Each hatch of a foam-bodied drone is held shut by a sliding bolt. The keeper is the fixed piece in the body that the bolt slips under.

Datum: top edge of the latch's end face, on its centreline; y toward the body, z up.

- Bolt: 6 mm wide, 3.6 mm thick, top face at z −1.7. Shut, it reaches y 3.3; drawn, it goes back 4 mm.
- The body has a recess for the keeper, 32.1 mm wide, with its floor at z −11 and its back wall at y 3.85. The foam there is soft.
- The keeper may stand up to z 2.
- Load: 6 N upward from the bolt, by air suction on the larger hatch.
- The hatch's height varies a little from one body to the next.
- 4,000 a year, two per aircraft.

A flat plate standing across the bolt's path does the whole job, so I laser cut it from 3 mm ASA sheet, with no mould to pay for.

The plate is 32 mm wide and 11.4 mm high. A notch 7.2 mm wide, open at the bottom, gives the 6 mm bolt 0.6 mm on each side. Above it remains a bar 3 mm high, with its underside 0.1 mm over the bolt. With the plate against the recess's back wall, the bolt reaches about 2.5 mm under the bar, and its 4 mm stroke clears it.

Six newtons in the middle of the bar give 6 x 7.2 / 4 = 11 N mm on 4.5 mm³, or 2.4 MPa. The soft foam is the weaker side, so the plate has two broad legs that spread the pull over glue. It is glued in over the bolt of the shut hatch, to take up the spread in height. Legs down to the recess's floor at z −11 would allow that only upward: the plate couldn't follow a hatch that sits low, and its bolt would be left with more than the 0.1 mm of play. So the legs end at z −10, which leaves 1 mm under them. A strip of 0.1 mm paper between bolt and bar keeps the play while the glue sets.

The part in CadQuery (millimetres):

```python
"""Latch keeper, drawn lying flat: y here is the brief's z, from the same zero, and z runs from the plate's back face toward the latch."""

import cadquery as cq

LATCH_WALL = 1.5
BOLT_NOSE_W = 6
KEEPER_W = 32
KEEPER_H = 10  # the legs end 1 mm above the recess's floor, so that the plate can follow a low hatch
KEEPER_T = 3

half, bar = BOLT_NOSE_W / 2 + 0.6, LATCH_WALL + 0.1
notch = (
    cq.Workplane("XY", origin=(0, -KEEPER_H, 0))
    .box(2 * half, KEEPER_H - bar, KEEPER_T, centered=(True, False, False))
)
keeper = (
    cq.Workplane("XY", origin=(0, -KEEPER_H, 0))
    .box(KEEPER_W, KEEPER_H + 1.4, KEEPER_T, centered=(True, False, False))
    .edges("|Z and >Y")
    .fillet(1.5)
    .cut(notch)
)

result = keeper
```
